A 505 kg unmanned aircraft lands on two identical legs-and-runner units, one each side. Design that unit; we need 80 a year.

Take as datum the point where the rear leg's axis meets the runner's axis. The front leg's axis is 1,295 mm ahead. Both legs lie in one plane, which leans inward 43 degrees from upright. Each leg ends in a socket bored 70.4 mm and 120 mm long. The socket tops are 920 mm (rear) and 765 mm (front) up the legs. One M10 bolt crosses each socket at its middle, fore and aft. Below the sockets the legs pass collars bored 71 mm.

Touchdown is at 0.5 m/s with the rotors still carrying the weight, and must leave no set. Afterwards the unit carries half the weight, seven tenths of it on the rear leg. It stands in mud and rain, and a bent one is changed at the site.

Touchdown brings 0.5 x 505 x 0.5² = 63 J, or 32 J for each side. The leaning legs can take that by bending, so I use a plain spring loop with no damper.

It is one 6061 tube, 70 x 3 mm, which fits the sockets with 0.4 mm of play. It is bent in the T4 temper at a centreline radius of 175 mm, 2.5 times its diameter, then aged to T6, drilled and painted. One tube makes both legs and the runner, so no weld weakens the corners.

Standing still, the rear leg carries about 1,730 N, 546 mm out from the socket's mouth: 945 N m on 10,140 mm³ is 93 MPa. Yield is about three times that. I expect a lasting bend from about 0.6 m/s, which a drop test must confirm.

A 10.2 mm cross hole in each leg, 60 mm from its end, takes the M10 bolt. Two bolts free the whole loop.

The legs need room to move in their collars. At touchdown the rear leg moves about 1.2 mm sideways there, some 115 mm below its socket: 0.6 mm from the socket's play and 0.6 mm by bending. The front leg moves about 0.7 mm, some 55 mm below its socket: 0.4 mm from play and 0.3 mm by bending. A 71 mm bore leaves a gap of only 0.5 mm, so both legs would push on their collars. I therefore ask the collars' designer to bore them 73 mm, front and rear, which must be done before the unit is made. That leaves a gap of 1.5 mm: 0.3 mm to spare at the rear leg and 0.8 mm at the front. The model below draws only the loop.

CAD program (CadQuery, mm):

```python
"""Skid. x runs forward and y up the legs; the rear leg's axis meets the runner's at x = -595, y = 0."""

import cadquery as cq

FRAME = 4
FIREWALL_X = -644
LEG_FRAME_X = 651
SKID_TUBE = 70
SKID_WALL = 3
SKID_BEND = 175
LEG_LONG = (920, 765)
SOCKET_FOOT = 45
SOCKET_LONG = 120
LEG_X = (FIREWALL_X + FRAME + SOCKET_FOOT, LEG_FRAME_X + FRAME + SOCKET_FOOT)

SKID_PATH = (
    cq.Workplane("XY")
    .moveTo(LEG_X[0], LEG_LONG[0])
    .lineTo(LEG_X[0], SKID_BEND)
    .tangentArcPoint((LEG_X[0] + SKID_BEND, 0), relative=False)
    .lineTo(LEG_X[1] - SKID_BEND, 0)
    .tangentArcPoint((LEG_X[1], SKID_BEND), relative=False)
    .lineTo(LEG_X[1], LEG_LONG[1])
)

skid = (
    cq.Workplane("XZ", origin=(LEG_X[0], LEG_LONG[0], 0))
    .circle(SKID_TUBE / 2)
    .circle(SKID_TUBE / 2 - SKID_WALL)
    .sweep(SKID_PATH)
)
for x, length in zip(LEG_X, LEG_LONG):
    skid = skid.cut(
        cq.Workplane("YZ", origin=(x - 40, length - SOCKET_LONG / 2, 0))
        .circle(10.2 / 2)
        .extrude(80)
    )

result = skid
```
